A dispensing tool of up to 3 kg hangs in front of a robot's head, and this piece, 150 a year, links it to the vertical slide. The slide's foot is a face 44 mm wide and 11 high; from its centre it has M4 threads at ±8 mm and 4 mm dowels, 4 mm proud, at ±17. The holder's flat back lies 44 mm ahead, just clear of the head's cover, and is fixed by M4 screws at ±17 and dowels at ±10, all 7.5 mm below the foot's centre; the tool's weight acts 79 mm ahead of the foot and rises at up to 3 m/s², and the cover's lower edge is only 4 mm above the foot's top at the upper end of travel.

With the lift, the tool puts 3 × 12.8 × 0.079 = 3 N m on the joint with the foot. The cover leaves no height above, so the arm continues the foot's section, 44 x 11 mm, and grows only downward: a pad at the front, 19 mm high and 13.5 deep, puts metal behind the holder's screws, which sit lower than the foot.

In 6061 this bends by about 0.01 mm at the tool's axis under 3 kg.

Two long M4 screws run back through the arm from the front, with their heads seated 14 mm behind its front face so that the holder lies flat over them. The joint would open about its lower edge, 5.5 mm below the screws, which makes 3000 / 5.5 / 2 = 270 N a screw, well under their preload.

Dowels at both ends bring tool and arm back to the same place. It is milled from bar, with the long holes drilled from both ends, and black anodised.

CAD program (CadQuery, mm):

```python
"""Tool arm. Reaches forward under the cover, and ends in a pad for the holder; both ends are dowelled.
The origin lies 30 mm behind the foot's face and 9.5 above its centre; forward is -Y, and up is Z."""

import cadquery as cq


def pm(half, middle=0):
    """The two places that lie half to either side of the middle."""
    return middle - half, middle + half


PITCH = {3: 0.5, 4: 0.7, 5: 0.8, 6: 1.0, 8: 1.25}
CLEARANCE = {3: 3.4, 4: 4.5, 5: 5.5, 6: 6.6, 8: 9.0}
COUNTERBORE = {3: 6.2, 4: 8.0, 5: 9.5, 6: 11.0}
DOWEL_SLIP = 0.03  # a reamed hole is wider than its dowel by this, where the dowels alone place the piece
DOWEL_IN = {4: 6, 5: 10}  # how deep dowels of each diameter are pressed
SLIDE_Z = (-4, 206)
FOOT_PLATE_T = 11
FOOT_PLATE_FRONT = -30
ARM_Z = SLIDE_Z[0] - FOOT_PLATE_T / 2
ARM_HALF, ARM_GRIP = 22, 30
ARM_SCREWS = [(x, ARM_Z) for x in pm(8)]  # x, z
ARM_DOWELS = [(ARM_Z, x) for x in pm(17)]  # z, x
HOLDER_Y = (-82, -74)
HOLDER_SCREW_X = 17
HOLDER_DOWEL_X = 10
HOLDER_SCREW_Z = -17

HOLDER_SCREWS = [(x, HOLDER_SCREW_Z) for x in pm(HOLDER_SCREW_X)]
HOLDER_DOWELS = [(x, HOLDER_SCREW_Z) for x in pm(HOLDER_DOWEL_X)]

pad, length = HOLDER_Y[1] + 13.5, FOOT_PLATE_FRONT - HOLDER_Y[1]
bottom, step, top = HOLDER_SCREW_Z - 6, SLIDE_Z[0] - FOOT_PLATE_T, SLIDE_Z[0]

front = cq.Workplane("XZ", origin=(0, HOLDER_Y[1], 0))
back = cq.Workplane("ZX", origin=(0, FOOT_PLATE_FRONT, 0))

arm = (
    cq.Workplane("YZ")
    .polyline([
        (HOLDER_Y[1], bottom),
        (pad, bottom),
        (pad, step),
        (FOOT_PLATE_FRONT, step),
        (FOOT_PLATE_FRONT, top),
        (HOLDER_Y[1], top),
    ])
    .close()
    .extrude(ARM_HALF, both=True)
)
arm = (
    arm.copyWorkplane(front)
    .pushPoints(ARM_SCREWS)
    .cboreHole(CLEARANCE[4], COUNTERBORE[4], length - ARM_GRIP)
)
arm = arm.copyWorkplane(back).pushPoints(ARM_DOWELS).hole(4 + DOWEL_SLIP, 5)

# Blind threads, drilled three pitches deeper than they are tapped
arm = (
    arm.copyWorkplane(front)
    .pushPoints(HOLDER_SCREWS)
    .cboreHole(4 - PITCH[4], 4, 9.5, 9.5 + 3 * PITCH[4])
)
arm = arm.copyWorkplane(front).pushPoints(HOLDER_DOWELS).hole(4, DOWEL_IN[4] + 1)

result = arm
```
